A cable chain brings three leads to a slide that travels along a beam. Its moving end needs a horizontal seat on the slide's vertical back face.

Measure out from that face and down from the plane under the chain. The chain's end link is 24.4 mm wide across its run, centred 19 mm out. Two M3 screws come down through its 2 mm floor, 14 and 24 mm out. The slide has two M3 threads 17 mm below the plane, 4.5 mm either side of the line through the chain's screws. There is no room for a nut or a hand under the seat once the slide is mounted. Allow 10 N on the link for weight and jerks. Indoors; 600 wanted each year.

One bend in a strip gives both faces, so this is laser-cut from 3 mm DC01, folded to an angle and zinc-plated.

The thickness comes from the chain's screws. With no room for nuts they thread into the sheet itself, and 3 mm gives M3 six turns. At 10 N, 24 mm out, the 22 mm wide shelf sees 240 / 33 = 7 MPa, so strength does not decide it.

The shelf reaches 36 mm out, past the link's far side at 31.2 mm. The leg drops 24 mm, which leaves 7 mm of steel below the centres of the slide's screws. The inside bend radius is 3 mm, equal to the sheet. The holes for the slide's screws are plain 3.4 mm, which gives some play for levelling the shelf.

CAD program (OpenSCAD, mm):

```openscad
// Chain bracket.

$fn = 96;
eps = 0.01;

CLEARANCE = 3.4;  // M3
THREAD = 3;  // M3, major diameter
SLIDE_BACK = 98;
CHAIN_Y = 117;
END_LINK_SCREW_Y = 5;
SHEET = 3;
SHEET_R = 3;
SHELF_W = 22;
SHELF_DROP = 24;
SHELF_REACH = 134;

SHELF_SCREWS = [for (x = [-4.5, 4.5]) [x, -SHELF_DROP + 7]];  // x, z

reach = SHELF_REACH - SLIDE_BACK;
bend = SHEET_R + SHEET;  // outer radius

// Points of an arc about the centre of the bend
function arc(r, from, to, steps = $fn / 4) =
    [for (i = [0:steps])
        let (a = from + (to - from) * i / steps)
        [bend + r * cos(a), -bend + r * sin(a)]];

// The bent sheet from the side: y, z
module profile() {
    polygon(concat(
        [[0, -SHELF_DROP], [SHEET, -SHELF_DROP]],
        arc(SHEET_R, 180, 90),
        [[reach, -SHEET], [reach, 0]],
        arc(bend, 90, 180)
    ));
}

module slide_screws() {
    for (p = SHELF_SCREWS)
        translate([p[0], -eps, p[1]])
            rotate([-90, 0, 0])
                cylinder(d = CLEARANCE, h = SHEET + 2 * eps);
}

module chain_screws() {
    for (y = [-END_LINK_SCREW_Y, END_LINK_SCREW_Y])
        translate([0, CHAIN_Y + y - SLIDE_BACK, -SHEET - eps])
            cylinder(d = THREAD, h = SHEET + 2 * eps);
}

difference() {
    rotate([90, 0, 90])
        linear_extrude(height = SHELF_W, center = true)
            profile();
    slide_screws();
    chain_screws();
}
```
